- Links a solar module to a toy model, so that a child can set its height and tilt by hand.
- Each end takes a 2.5 mm plastic bar between cheeks at least 4.7 mm apart, and must come off again without tools.
- The bars are to stand 30 to 38 mm apart, so that the module clears the models.
- At the module's end, the solar cell lies 2.7 mm from the bar's axis.
- The strut often lies almost flat; the module is then pushed on from above.
- Load: the module's 8 g; any angle must stay as set, also after months of use.
- Sunny sills and yards.
- 200,000 pieces a year.

Friction has to hold 0.08 N × 34 mm = 2.7 N mm. I aim for 8 N mm when new, because plastic under constant tension relaxes. Each end is an open clip whose eye is 0.2 mm smaller than its bar, with a mouth of 1.9 mm to snap over it. A slit that reaches 5.7 mm back from the eye's centre lengthens the jaws, so they bend instead of cracking.

The link is 4.8 mm deep, which keeps the eye 0.3 mm off the cell, and 4.4 mm wide between the cheeks. A 48° crank near one end turns that mouth upward when the strut lies flat, ready for the module. The bars end up 33.8 mm apart.

Recesses on both sides leave an I section with a 1.2 mm web. Lying flat in the mould, the ABS piece has both clips in line with the pull, so no slides are needed.

CAD program (FreeCAD, mm):

```python
"""Strut. A10: a cranked I-beam, lying flat, with a sprung friction clip at each end."""

from math import cos, radians, sin, tan
import FreeCAD as App
import Part
from FreeCAD import Vector

BAR = 2.5  # hinge bars for the strut
STRUT_LONG, STRUT_SHORT, STRUT_CRANK = 29.0, 6.6, 48.0
STRUT_WIDTH, STRUT_DEPTH = 4.4, 4.8
STRUT_END = (STRUT_LONG + STRUT_SHORT * cos(radians(STRUT_CRANK)), STRUT_SHORT * sin(radians(STRUT_CRANK)))
STRUT_CLIP = (0.2, 0.3, 5.7)  # the eye under its bar, the barb, and the slit's length: it holds 8 N mm, three times the module's moment


def line(a, b):
    return Part.LineSegment(a, b).toShape()


def arc(a, b, c):
    return Part.Arc(a, b, c).toShape()


def rounded_rectangle(x, y, z, radius):
    """A wire between the limits x and y at the height z, with rounded corners."""
    (x0, x1), (y0, y1), r = x, y, radius
    k = r * (1 - cos(radians(45)))
    return Part.Wire([
        line(Vector(x0 + r, y0, z), Vector(x1 - r, y0, z)),
        arc(Vector(x1 - r, y0, z), Vector(x1 - k, y0 + k, z), Vector(x1, y0 + r, z)),
        line(Vector(x1, y0 + r, z), Vector(x1, y1 - r, z)),
        arc(Vector(x1, y1 - r, z), Vector(x1 - k, y1 - k, z), Vector(x1 - r, y1, z)),
        line(Vector(x1 - r, y1, z), Vector(x0 + r, y1, z)),
        arc(Vector(x0 + r, y1, z), Vector(x0 + k, y1 - k, z), Vector(x0, y1 - r, z)),
        line(Vector(x0, y1 - r, z), Vector(x0, y0 + r, z)),
        arc(Vector(x0, y0 + r, z), Vector(x0 + k, y0 + k, z), Vector(x0 + r, y0, z)),
    ])


def slab(x, y, z, draft, radius):
    """A block between the limits x and y, drawn from z[0] to z[1] and narrowing by the draft."""
    inset = abs(z[1] - z[0]) * tan(radians(draft))
    start = rounded_rectangle(x, y, z[0], radius)
    end = rounded_rectangle((x[0] + inset, x[1] - inset), (y[0] + inset, y[1] - inset), z[1], radius - inset)
    return Part.makeLoft([start, end], True, True)


def both(half):
    return -half, half


def clip_opening(d, grip, barb, slit):
    """The eye of a snap clip for a bar d, its mouth toward +x, with a slit behind that lengthens the jaws."""
    throat = d / 2 - barb
    height = STRUT_WIDTH + 2
    z = -height / 2
    eye = Part.makeCylinder((d - grip) / 2, height, Vector(0, 0, z))
    points = [(0, -throat), (d / 2, -throat), (d / 2 + 2, -throat - 1.2), (d / 2 + 2, throat + 1.2), (d / 2, throat), (0, throat), (0, -throat)]
    mouth = Part.Face(Part.makePolygon([Vector(px, py, z) for px, py in points])).extrude(Vector(0, 0, height))
    slot = Part.makeBox(slit - 0.5, 1.0, height, Vector(0.5 - slit, -0.5, z))
    slot_end = Part.makeCylinder(0.5, height, Vector(0.5 - slit, 0, z))
    return eye.multiFuse([mouth, slot, slot_end]).removeSplitter()


half = STRUT_DEPTH / 2
bottom = -STRUT_WIDTH / 2
bend = 4.0  # radius of the centre line at the knee
tangent = bend * tan(radians(STRUT_CRANK / 2))
straight = STRUT_LONG - tangent
far_end = App.Placement(Vector(*STRUT_END, 0), App.Rotation(Vector(0, 0, 1), STRUT_CRANK))


def on_short(x, y):
    """A point on the underside, measured from the end of the short leg."""
    return far_end.multVec(Vector(x, y, bottom))


def on_bend(radius):
    """The middle of an arc round the knee."""
    a = radians(STRUT_CRANK / 2)
    return Vector(straight + radius * sin(a), bend - radius * cos(a), bottom)


outline = Part.Wire([
    line(Vector(0, -half, bottom), Vector(straight, -half, bottom)),
    arc(Vector(straight, -half, bottom), on_bend(bend + half), on_short(tangent - STRUT_SHORT, -half)),
    line(on_short(tangent - STRUT_SHORT, -half), on_short(0, -half)),
    arc(on_short(0, -half), on_short(half, 0), on_short(0, half)),
    line(on_short(0, half), on_short(tangent - STRUT_SHORT, half)),
    arc(on_short(tangent - STRUT_SHORT, half), on_bend(bend - half), Vector(straight, half, bottom)),
    line(Vector(straight, half, bottom), Vector(0, half, bottom)),
    arc(Vector(0, half, bottom), Vector(-half, 0, bottom), Vector(0, -half, bottom)),
])
strut = Part.Face(outline).extrude(Vector(0, 0, STRUT_WIDTH))

opening = clip_opening(BAR, *STRUT_CLIP)
strut = strut.cut(opening.rotated(Vector(0, 0, 0), Vector(0, 0, 1), 180))
strut = strut.cut(opening.transformed(far_end.toMatrix()))
for side in (1, -1):
    strut = strut.cut(slab((STRUT_CLIP[2] + 1.2, STRUT_LONG - 1.2), both(STRUT_DEPTH / 2 - 1.0), (side * STRUT_WIDTH / 2, side * 0.6), 2, 0.6))

result = strut.removeSplitter()
Part.show(result)
```
